The winding magnetizes a ring round a twelve-pole core. A pulse is 12 kA for 0.2 ms at 800 V, every 20 s (32 A rms). Each slot must carry 48 kA, neighbouring poles must alternate, and no net current may run round the axis, where the rotor has a steel boss.

Heights are from the flange's top, x and y from the head's axis. The core stands from 13.5 to 31.5. Its slots are 4.2 mm wide and open outward, at 15 degrees from x and every 30. A sense wire fills them to radius 18.4. Stay inside radius 24.8, and within 2.7 mm of the core's top. Two 2.4 mm temperature beads nest in the lower end turns at radius 22, at -90 and -60 degrees.

Both ends leave down 6 mm holes at (19, ±12.5) to lugs at height -39.2, whose barrels open toward +x at x 14.

60 a year.

At 12 kA, 48 kA a slot means four wires. One enamelled copper wire is laid by hand as a wave, up one slot and down the next. It goes twice round the core and twice back over the other ends of the teeth. Each tooth is encircled, neighbours get opposite poles, and the currents round the axis cancel. No joint lies inside the head.

The wire is 1.7 mm, so two fit abreast in the slot with room for insulation. Its 2.27 mm2 carry 5,300 A/mm2 at the peak, which copper stands only because the pulse is so short; heating has to be tested.

The turns fill radius 19.5 to 24.5, clear of the sense wire and of the outer limit. The end turns rise 2.4 mm, with hollows for the two beads. The ends leave the slots on either side of the x axis, crank into their holes with 3 mm bends, run straight down, and turn toward the lugs.

CAD program (build123d, mm):

```python
"""Pulse winding. A wave laid twice round and twice back: four wires a slot, two over each end of each tooth, no current round the axis."""

from math import cos, radians, sin
from build123d import *

UP = (Align.CENTER, Align.CENTER, Align.MIN)


def polar(r, angle):
    return r * cos(radians(angle)), r * sin(radians(angle))


PLATE_T = 10
WALL_H = 55
CEILING = PLATE_T + WALL_H
POLES = 12
HEAD_H = 37
POLE_PITCH = 360 / POLES
CORE_Z = 13.5
LAYER_H = 6
CORE_H = 3 * LAYER_H
PULSE_R, PULSE_BUILD, PULSE_W, PULSE_END = 22, 5, 3.7, 2.4
PULSE_WIRE = 1.7
BAR_Y = 12.5
TAIL_X = 19
PULSE_TAILS = [(TAIL_X, s * BAR_Y) for s in (-1, 1)]
CRANK_LOW, CRANK_HIGH, CRANK_R = 2, 8.5, 3
PROBES_AT = [polar(PULSE_R, tooth) for tooth in (-90, -60)]  # the NTC that is read, and the PTC that trips
PROBE_D = 2.4
FLANGE_T = 16
DECK_T = 17
DECK_Z = CEILING - FLANGE_T - DECK_T
BAR_T = 8
POCKET_DEPTH = 4
BAR_Z = DECK_Z + POCKET_DEPTH - BAR_T
TAIL_LUG_X = 0
RING_REACH = 14
RING_TUBE = 4.2
RING_GRIP = 5
TUBE_LIFT = 0.1


def ring(inner, outer, z, height):
    with BuildPart(mode=Mode.PRIVATE) as tube, Locations((0, 0, z)):
        Cylinder(outer, height, align=UP)
        Hole(inner)
    return tube.part


def tooth_room(r, build, width, z, height):
    """What a winding leaves free round the tooth on the x axis."""
    with BuildPart(mode=Mode.PRIVATE) as rooms:
        add(ring(r - build, r + build, z, height))
        with PolarLocations(r, POLES, POLE_PITCH / 2):
            Box(3 * build, width, HEAD_H, align=UP, mode=Mode.SUBTRACT)
    return rooms.solids().sort_by(Axis.X)[-1]


def wire(d, *points):
    """A round wire that starts downward and bends at each point."""
    with BuildPart(mode=Mode.PRIVATE) as lead:
        with BuildLine():
            FilletPolyline(*points, radius=CRANK_R)
        with BuildSketch(Plane(origin=points[0])):
            Circle(d / 2)
        sweep()
    return lead.part


def crank(r, angle, tail):
    """A winding's end, from its slot into its hole in the flange."""
    return [(*polar(r, angle), CORE_Z), (*polar(r, angle), CRANK_HIGH), (*tail, CRANK_LOW)]


PROBES = [Pos(*p, CORE_Z - PULSE_END) for p in PROBES_AT]

z = BAR_Z - RING_TUBE / 2 - TUBE_LIFT - CEILING
window = tooth_room(PULSE_R, PULSE_BUILD, PULSE_W, CORE_Z, CORE_H)
with BuildPart() as winding:  # the turns are drawn as the room that they fill
    add(ring(PULSE_R - PULSE_BUILD / 2, PULSE_R + PULSE_BUILD / 2, CORE_Z - PULSE_END, CORE_H + 2 * PULSE_END))
    fillet(winding.edges().filter_by(GeomType.CIRCLE).group_by(SortBy.RADIUS)[0], PULSE_WIRE / 2)
    with PolarLocations(0, POLES):
        add(window, mode=Mode.SUBTRACT)
    with Locations(PROBES):  # the beads nest between the two wires of an end turn
        Sphere(PROBE_D / 2, mode=Mode.SUBTRACT)
    for side, (x, y) in zip((-1, 1), PULSE_TAILS):
        add(wire(PULSE_WIRE, *crank(PULSE_R, side * POLE_PITCH / 2, (x, y)), (x, y, z), (TAIL_LUG_X + RING_REACH - RING_GRIP, y, z)))

result = winding.part
```
